Lower half of a drone's motor mount. Datum: rotor shaft on the arm tube's axis, x outboard.

The 40 mm tube comes from inboard and ends at x = -22. It has a 4 mm locating hole underneath at x = -51. The upper half has a 118 x 72 mm rim (x = -62 to 56) and M4 threads at x = -51, -30 and 42, y = ±26.5. The rim lies at z = 0.3; pads round the threads at x = 42 reach down to z = -0.1. Together the halves grip the tube and, at the outboard end, surround a lamp's 35.7 mm spigot, which is glued to the upper half and must not be pinched.

Inside goes a speed controller, 52 x 56 x 18 mm, from x = -18 to 34. It has M3 threads underneath at x = -13 and 28, y = ±23.5, and needs cooling. Below hangs a spray rod with a 39 mm flange at z = -41 and two M4 screws at y = ±15.5.

The rotor lifts the upper half with 188 N. Spray gets in and must get out. 4,000 a year.

The tube is gripped by two saddles, at x = -51 and -30. The lift tips the mount about them, so this half's saddle at -30 takes 188 x 51 / 21 = 457 N, or about 230 N in each of its two screws.

Die-cast A380 gives saddles, six screw bosses and a thin box in one piece, and carries heat. Walls and floor are 1.6 mm with 2° draft; the bosses run out into the walls. The controller is screwed down from below, with 0.5 mm left for a thermal pad, so the floor is its heat sink. Slots and 5 mm holes in the sides let the rotor's wash through.

At the saddles the halves stay 0.6 mm apart so the screws squeeze the tube. A 3.9 mm peg at x = -51 clocks the tray in the tube's hole. A hollow 6 mm pad below seats the rod's flange. Four holes in the floor drain the separate bays.

CAD program (build123d, mm):

```python
"""Mount tray."""

import functools
import math
from build123d import *

MOTOR_R = 800
TUBE_D = 40
TUBE_END = 778
CLEAR = {3: 3.4, 4: 4.5, 5: 5.5, 6: 6.6}
KEY_H = 1.8
MOUNT_IN = -62
MOUNT_OUT = 56
MOUNT_Y = 36
MOUNT_CORNER = 12
MOUNT_BOTTOM = -35
MOUNT_WALL, MOUNT_SIDE, MOUNT_GAP, CAST_DRAFT = 2.2, 1.6, 0.3, 2
SADDLES = (-51, -30)
MOUNT_SCREWS = tuple((x, y) for x in (*SADDLES, 42) for y in (26.5, -26.5))
MOUNT_SEAT = -6
MOUNT_KEY = 3.9
ESC_SCREWS, THERMAL_PAD_T = tuple((x, y) for x in (-13, 28) for y in (23.5, -23.5)), 0.5
ESC_Z = MOUNT_BOTTOM + MOUNT_SIDE + THERMAL_PAD_T
TRAY_SLOTS, TRAY_SLOT, TRAY_HOLES, TRAY_HOLE_Z, TRAY_HOLE_D = (-14, 26), (6, -18), (-1, 13), -23, 5
DRAINS = ((-56, 4), (-40.5, 6), (-23, 6), (44, 6))  # place and diameter: each bay of the tray sheds the spray that gets in
LENS_SEAT = 36
SOCKET_FLANGE = (39, 3)
ROD_PAD, ROD_SCREWS = 6, ((0, 15.5), (0, -15.5))
SOCKET_Z = MOUNT_BOTTOM - ROD_PAD


def rise(angle):
    return math.tan(math.radians(angle))


def level(z, toward=1, x=0, y=0):
    """A sketch plane at height z that faces up or down."""
    return Plane((x, y, z), x_dir=(1, 0, 0), z_dir=(0, 0, math.copysign(1, toward)))


def block(x0, x1, y0, y1, z0, z1, corner=0, draft=0, edge=0):
    """A rectangle at z0, drawn to z1 with draft; edge rounds the far end."""
    with BuildPart() as part:
        with BuildSketch(level(z0, z1 - z0, (x0 + x1) / 2, (y0 + y1) / 2)):
            RectangleRounded(x1 - x0, y1 - y0, corner) if corner else Rectangle(x1 - x0, y1 - y0)
        extrude(amount=abs(z1 - z0), taper=draft)
        if edge:
            fillet(part.edges().group_by(Axis.Z)[-1 if z1 > z0 else 0], edge)
    return part.part


def rod(start, end, d, draft=0):
    """A round bar, d across at its start, that narrows by the draft."""
    way = Vector(end) - Vector(start)
    plane = Plane(start, z_dir=way)
    return Solid.make_cone(d / 2, d / 2 - way.length * rise(draft), way.length, plane) if draft else Solid.make_cylinder(d / 2, way.length, plane)


def peg(x, y, d, z0, z1, draft=0):
    return rod((x, y, z0), (x, y, z1), d, draft)


def mount_half(z0, z1, bosses, hood=None):
    """An open box with two saddles for the tube, six bosses and half the lamp's seat. A peg in one saddle clocks it on the tube and keeps it on."""
    side, wall = math.copysign(1, z1), MOUNT_SIDE
    floor = z1 - MOUNT_WALL if side > 0 else z1 + wall
    with BuildPart() as room:
        add(block(MOUNT_IN + wall, MOUNT_OUT - wall, wall - MOUNT_Y, MOUNT_Y - wall, z0, floor, MOUNT_CORNER - wall, CAST_DRAFT, 1.2))
        add([block(x - 2.4, x + 2.4, -50, 50, z1, z0, 0, 1.5) for x in SADDLES], mode=Mode.SUBTRACT)
        add(bosses, mode=Mode.SUBTRACT)
    with BuildPart() as half:
        add(block(MOUNT_IN, MOUNT_OUT, -MOUNT_Y, MOUNT_Y, z0, z1, MOUNT_CORNER, CAST_DRAFT, 2.5))
        if hood:
            add(hood)
        add([s for s in room.solids() if s.volume > 300], mode=Mode.SUBTRACT)
        add([rod((MOUNT_IN - 3, 0, 0), (TUBE_END - MOTOR_R, 0, 0), TUBE_D), rod((MOUNT_OUT - 6, 0, 0), (MOUNT_OUT + 1, 0, 0), LENS_SEAT)], mode=Mode.SUBTRACT)
        add(peg(SADDLES[0], 0, MOUNT_KEY, side * TUBE_D / 2, side * (TUBE_D / 2 - KEY_H), 1))
    return half.part


def tray_openings():
    cuts = [peg(x, y, CLEAR[3] + 0.3, MOUNT_BOTTOM - 1, MOUNT_BOTTOM + MOUNT_SIDE + 0.2, 2) for x, y in ESC_SCREWS]
    cuts += [peg(x, 0, d, MOUNT_BOTTOM - 1, MOUNT_BOTTOM + MOUNT_SIDE + 0.2, 2) for x, d in DRAINS]
    for x, y in MOUNT_SCREWS:
        cuts += [peg(x, y, 9.2, MOUNT_BOTTOM - 1, MOUNT_SEAT, 1.5), peg(x, y, CLEAR[4] + 0.4, MOUNT_SEAT - 1, -MOUNT_GAP, 2)]
    return cuts


def tray_slots():
    """They let the rotor's wash through to the controller."""
    width, end = TRAY_SLOT
    return [block(x - width / 2, x + width / 2, *sorted((s * (MOUNT_Y - 6), s * (MOUNT_Y + 6))), 0, end, 0, 3.2, 1.5) for x in TRAY_SLOTS for s in (1, -1)]


@functools.cache
def mount_tray_casting():
    r, ends = 6.2, (MOUNT_SCREWS[0][0], MOUNT_SCREWS[-1][0])
    bosses = [block(x - r - 20 * (x == ends[0]), x + r + 20 * (x == ends[1]), *sorted((y - math.copysign(r, y), 2 * y)), MOUNT_BOTTOM, -MOUNT_GAP, r - 0.5, 1.5)
              for x, y in MOUNT_SCREWS]  # each runs out into the wall
    with BuildPart() as tray:
        add(mount_half(-MOUNT_GAP, MOUNT_BOTTOM, bosses))
        add(peg(0, 0, SOCKET_FLANGE[0] - 4, MOUNT_BOTTOM, SOCKET_Z, 3))  # seat and bosses for the drop rod's socket
        add(peg(0, 0, SOCKET_FLANGE[0] - 8, SOCKET_Z, MOUNT_BOTTOM, 4), mode=Mode.SUBTRACT)
        add([peg(x, y, 8.8, MOUNT_BOTTOM, SOCKET_Z, 3) for x, y in ROD_SCREWS])
        add(tray_openings() + tray_slots(), mode=Mode.SUBTRACT)
    return tray.part


with BuildPart() as tray:
    add(mount_tray_casting())
    add([rod((x, s * (MOUNT_Y - 5), TRAY_HOLE_Z), (x, s * MOUNT_Y, TRAY_HOLE_Z), TRAY_HOLE_D) for x in TRAY_HOLES for s in (1, -1)], mode=Mode.SUBTRACT)
    add([peg(x, y, 4, SOCKET_Z, ESC_Z) for x, y in ROD_SCREWS], mode=Mode.SUBTRACT)

result = tray.part
```
